The sensor head is a shallow box, open on one side, with a circuit board inside. It needs closing against dust and stray light, at 300 a year.

Looking at the open side, with the lower left corner as datum: the box is 52 mm wide and 48.3 mm high, and its upper right corner is cut off by 14 x 14 mm. Its rim has an M4 thread at (41.2, 38.8) and M2 threads, 5.2 mm deep, at (3.5, 27.5) and (48.5, 27.5). A trimmer on the board, at (25.5, 44), is set with a 2 mm screwdriver while the box is closed.

A thin pad is later stuck on the outside, over the full width from 2 to 34.7 mm up, and must lie flat. There is no load beyond handling.

A flat plate does this job. It is laser-cut from 5052 sheet to the box's own outline, so no edge stands out, and anodised black against stray light.

The pad decides the thickness. Both M2 screws lie under it, so they must be countersunk flush. Their heads sink about 1 mm, and 2 mm of sheet leaves another 1 mm under the cone to clamp on. An M2 x 6 screw then reaches 4 mm into the box.

The M4 screw lies above the pad, so its head may stand proud; it gets a plain 4.5 mm hole. A 2.5 mm hole over the trimmer passes the screwdriver and lets in little light. The countersinks are drilled in a jig after the laser.

CAD program (CadQuery, mm):

```python
"""Head lid, outside up. The origin lies 26 mm to the right of the box's lower left corner and 16 mm above it, on the lid's inner face."""

import cadquery as cq

CLEARANCE = {1.6: 1.8, 2: 2.4, 2.5: 2.9, 3: 3.4, 4: 4.5, 8: 8.4}
SUNK_HEAD = 2.24  # ISO 10642, times the thread
HEAD_W = 52
HEAD_Y = (-16, 32.3)
HEAD_BEVEL = 14
LID_T = 2
LID_SCREW = (15.2, 22.8)
LID_SUNK_SCREWS = [(-22.5, 11.5), (22.5, 11.5)]
TRIMMER_HOLE = (-0.5, 28)
TRIMMER_HOLE_D = 2.5

half, (low, top) = HEAD_W / 2, HEAD_Y

lid = (
    cq.Workplane("XY")
    .polyline([(-half, low), (half, low), (half, top - HEAD_BEVEL), (half - HEAD_BEVEL, top), (-half, top)])
    .close()
    .extrude(LID_T)
    .faces(">Z")
    .workplane(origin=(0, 0, LID_T))
    .tag("top")
    .pushPoints([LID_SCREW])
    .hole(CLEARANCE[4])
    .workplaneFromTagged("top")
    .pushPoints([TRIMMER_HOLE])
    .hole(TRIMMER_HOLE_D)
    .workplaneFromTagged("top")
    .pushPoints(LID_SUNK_SCREWS)
    .cskHole(CLEARANCE[2], SUNK_HEAD * 2, 90)
)

result = lid
```
